The crawler's two saddles need a beam between them that sets their distance and keeps them parallel.

- Saddle faces: 133 mm ahead of and behind the middle. Each has two M5 screws on the centre line, 106.5 and 118 mm above the floor, with their heads on the far side. A spanner cannot get in from your side once the hull is on.
- Above you is the hull's V-shaped underside. Its slopes rise at 45° to both sides from a line at 126 mm on the centre line; the bend there is rounded, so its lowest point is at 127.6 mm.
- The swinging tracks leave a space 60 mm wide. Stay above 68 mm, where the saddles end.
- Load: 343 N at mid-length.
- Silt and water get everywhere and must run out again.

50 a year. Our deburring drum takes pieces up to 300 mm.

A channel folded from 1.9 mm 304 sheet needs no tooling of its own, and at 266 mm it fits the drum.

It is 40 mm wide and 47 mm high, open at the top. The hull's keel dips between its walls, which can therefore rise to 142 mm, 2 mm under the slopes. That height gives the stiffness: 343 × 266 / 4 = 22,800 N mm on a section modulus of about 1,850 mm³, at the middle drain hole, is 12 MPa. The most stressed place is the bare floor between the walls' ends and each tab, 28 mm wide: 343 / 2 × 5.7 = 980 N mm on 28 × 1.9² / 6 = 16.8 mm³ is 58 MPa, still far below the 205 MPa at which 304 yields.

At each end a tab, 28 mm wide, folds up from the floor and lies flat on the saddle. It is narrower than the channel, and the walls stop short of it, so all the bends can be made on a press brake. Two 6.4 mm holes in each tab take M5 clinch nuts, so the screws need no spanner inside.

Three 10 mm holes drain the floor. The piece is powder-coated black.

CAD program (build123d, mm):

```python
"""Spine."""

from build123d import *

FRAME_T = 1.9  # sheet thickness
CLINCH = {4: (7.9, 5.4), 5: (8.7, 6.4)}  # body, shank
SADDLE_X = 142
SADDLE_T = 18
SPINE_HALF, SPINE_Z, SPINE_TAB, SPINE_SCREWS, DRAIN_D = 20, (95, 142), (14, 126), (106.5, 118), 10
SPINE_END = SADDLE_X - SADDLE_T / 2
X, Y, Z = Vector(1, 0, 0), Vector(0, 1, 0), Vector(0, 0, 1)


def at(origin, way=Z, x_dir=None):
    """A place whose z axis points along way."""
    return Location(Plane(origin, x_dir or (Y if abs(Vector(way).X) > 0.9 else X), way))


def corners(sketch, *points):
    return [sketch.vertices().sort_by_distance(p)[0] for p in points]


def bent_section(points, t):
    """The section of a sheet that lies on the left of the points; its bends have an inside radius of t."""
    points = [Vector(p) for p in points]
    normals = [Z.cross((b - a).normalized()) for a, b in zip(points, points[1:])]
    pairs = list(zip([normals[0], *normals], [*normals, normals[-1]]))
    back = [p + (m + n) * (t / (1 + m.dot(n))) for p, (m, n) in zip(points, pairs)]
    with BuildSketch() as section:
        Polygon(*points, *back[::-1], align=None)
        for p, q, (m, n) in list(zip(points, back, pairs))[1:-1]:
            outer, inner = (p, q) if m.cross(n).Z > 0 else (q, p)
            fillet(corners(section, outer), 2 * t)
            fillet(corners(section, inner), t)
    return section.sketch


low, high = SPINE_Z
with BuildPart() as spine:
    with BuildSketch(Plane.YZ):
        add(bent_section([(-SPINE_HALF, high), (-SPINE_HALF, low), (SPINE_HALF, low), (SPINE_HALF, high)], FRAME_T))
    extrude(amount=SPINE_END - 3 * FRAME_T, both=True)
    with BuildSketch(Plane.XZ):
        add(bent_section([(-SPINE_END, SPINE_TAB[1]), (-SPINE_END, low), (SPINE_END, low), (SPINE_END, SPINE_TAB[1])], FRAME_T))
    extrude(amount=SPINE_TAB[0], both=True)
    with Locations(*[at((way * SPINE_END, 0, z), X * way) for z in SPINE_SCREWS for way in (-1, 1)]):
        Hole(CLINCH[5][1] / 2, FRAME_T)
    with Locations(*[(k * SPINE_END * 0.75, 0, low) for k in (-1, 0, 1)]):
        Hole(DRAIN_D / 2)

result = spine.part
```
